Each stabilizer leg of a backhoe needs a fixed eye for a lashing.

- The leg is a steel tube, 76.2 x 38.1 mm with 4.76 mm wall and 9.5 mm outside corner radii.
- The eye goes on the narrow face toward the tractor, 445 mm from the leg's pivot.
- It must take a shackle pin or hook up to 12 mm thick.
- Allow a pull of 2 kN along the leg or straight out from it.
- The face may not be drilled, since water would get into the tube.
- Two per machine, 800 a year, in mud and rain.

With drilling ruled out, the eye is welded on: a small tab laser-cut from 6.35 mm S355.

The narrow face is flat over only 38.1 - 2 x 9.5 = 19 mm. A 6.35 mm tab along its middle leaves the same again on each side for a fillet weld. The foot is 40 mm long, set along the leg so that a pull in that direction loads the weld lengthwise.

The 13 mm hole clears a 12 mm pin. Its centre is 22 mm above the face, which leaves 15.5 mm under the hole for the hook. The head is rounded at 15 mm, so 8.5 mm of steel surrounds the hole; 2 kN over two such strips is 2,000 / (2 x 8.5 x 6.35) = 19 MPa. Straight flanks run from head to foot.

The model, in CadQuery:

```python
"""Tie lug."""

from math import acos, atan2, cos, hypot, sin
import cadquery as cq

T6 = 6.35

t = T6
width = 40
centre = (0, 22)
r = 15
d = 13

# The straight sides run from the base corners tangent to the rounded end
x, y = width / 2, centre[1]
angle = acos(r / hypot(x, y)) - atan2(y, x)
tx, ty = r * cos(angle), y + r * sin(angle)

result = (
    cq.Workplane("XY")
    .moveTo(-x, 0)
    .lineTo(x, 0)
    .lineTo(tx, ty)
    .threePointArc((0, y + r), (-tx, ty))
    .close()
    .moveTo(*centre)
    .circle(d / 2)
    .extrude(t)
)
```
